This part connects the end of a battery pack to its protection board. Each pack has one at its plus end and one at its minus end, so we need 4,000 a year.

Measure from the axis of the 21700 cell, in the plane of its end face. The part is spot-welded to the middle of that face and runs up a channel in the plastic cell holder, about 9 mm wide and at least 1.5 mm deep, which a film closes afterwards. At the plus end it crosses the rim of the cell's can, which is the minus pole and lies 0.3 mm behind the end face; a self-adhesive insulating ring, 11 mm inside, 20 mm outside and 0.3 mm thick, covers that rim and must be on before the part is welded, as the fuse on the board can't break a short there. The board lies across the top: its underside is 13 mm above the cell's axis, it is 1.6 mm thick, and it has a 3 mm plated hole to solder into.

It carries 3 A while a motor runs; the fuse is rated at 6.3 A. The pack sits in a sealed housing that is carried about and shaken.

Welding and soldering decide the material: nickel takes both and doesn't corrode. Strip 0.3 mm thick is thin enough to spot-weld to a cell and bends a little when the pack is shaken.

The body is 8 mm wide, which leaves about half a millimetre each side in the channel. At the board it narrows to 2.8 mm to enter the 3 mm hole. That neck is the tightest place for the current: 3 A / (2.8 x 0.3 mm²) = 3.6 A/mm², and 7.5 at the fuse's rating, over only a few millimetres.

The shoulders end 0.5 mm below the board, so the board rests on its holders and not on the welds. The tip stands at 15.5 mm, 0.9 mm above the board, for a solder fillet. All corners are rounded so that they don't cut the film.

It is flat, so one stroke blanks it from strip, with no bending.

The part in CadQuery (millimetres):

```python
"""Cell tab."""

import cadquery as cq

STRIP_WIDTH = 8
STRIP_THICK = 0.3
TAB_WIDTH = 2.8
TAB_TOP = 15.5
PACK_BOARD_Z = 13

half = STRIP_WIDTH / 2

# From a cell's end up through the pack board.
tab = (
    cq.Workplane("XY")
    .polyline([
        (half, -half),
        (half, PACK_BOARD_Z - 2),
        (TAB_WIDTH / 2, PACK_BOARD_Z - 0.5),
        (TAB_WIDTH / 2, TAB_TOP),
        (-TAB_WIDTH / 2, TAB_TOP),
        (-TAB_WIDTH / 2, PACK_BOARD_Z - 0.5),
        (-half, PACK_BOARD_Z - 2),
        (-half, -half),
    ])
    .close()
    .extrude(STRIP_THICK)
)

# Corners: tab root, shoulders, tab tip, strip end
tab = tab.edges("|Z").edges(">>Y[-2]").fillet(0.5)
tab = tab.edges("|Z").edges(">>Y[1]").fillet(1)
tab = tab.edges("|Z").edges(">Y").fillet(0.8)
tab = tab.edges("|Z").edges("<Y").fillet(1.5)

result = tab
```
